The carriage of a small ball slide is open at both ends. One of these parts closes each end, so that rods, ball cages and gib can't creep out. Datum: the slide's base plane on its centreline, y across, z up.

- Carriage end face: M3 threads at y ±16, z 10.4, for button screws with 5.7 mm heads.
- To be retained: 2 mm rods at y ±14.7, z 2.3 and 5.7; a cage from 12.2 to 13.4 mm off centre on each side; a gib whose slot ends at y 17.2.
- The part travels with the carriage over fixed blocks 25.4 mm wide and 8 mm high, and must not touch them or the base plane.
- Load: the light push of a drifting cage.
- 600 a year.

With almost no load, thin sheet is enough: 0.5 mm DC01, laser cut and blackened.

The plate is a bridge with two legs. Its notch is 26 mm wide and 8 mm high. With its top 8.3 mm above the base plane, it is 0.3 mm clear of the fixed blocks on each side and above. More clearance would uncover the cages, which now overlap the legs by 0.4 mm. The legs end 0.3 mm above the base plane.

At 40 mm overall width, each leg is 7 mm wide. It covers the rods and reaches 2.8 mm past the gib's slot.

The 3.4 mm screw holes let the plate be centred over the blocks before tightening. The upper corners are cut off by 3.5 mm. That leaves 1.2 mm of metal beside each hole and still keeps the screw heads on the plate.

CAD program (CadQuery, mm):

```python
"""Housing plate, drawn flat: x is the brief's y, y is the brief's z, and z is the thickness."""

import cadquery as cq

CLEAR = {2: 2.4, 2.5: 2.9, 3: 3.4, 3.5: 3.7, 5: 5.5}
gap = 0.3
screw = (16, 10.4)
PEDESTAL_H = 8
PLATE_T, PLATE_PLAY = 0.5, 0.3
HOUSING_PLATE_W, HOUSING_PLATE_H, HOUSING_PLATE_CORNER = 40, 14, 3.5
BRACKET_W = 25.4
STANDING = (True, False, False)
SIDES = (-1, 1)
width = HOUSING_PLATE_W
height = HOUSING_PLATE_H
passes = BRACKET_W
corner = HOUSING_PLATE_CORNER

plate = (
    cq.Workplane("XY", origin=(0, gap, 0))
    .box(width, height - gap, PLATE_T, centered=STANDING)
    .edges("|Z and >Y")
    .chamfer(corner)
)
opening = cq.Workplane("XY").box(
    passes + 2 * PLATE_PLAY, PEDESTAL_H + PLATE_PLAY, PLATE_T, centered=STANDING
)
screw_holes = (
    cq.Workplane("XY")
    .pushPoints([(side * screw[0], screw[1]) for side in SIDES])
    .circle(CLEAR[3] / 2)
    .extrude(PLATE_T)
)

result = plate.cut(opening).cut(screw_holes)
```
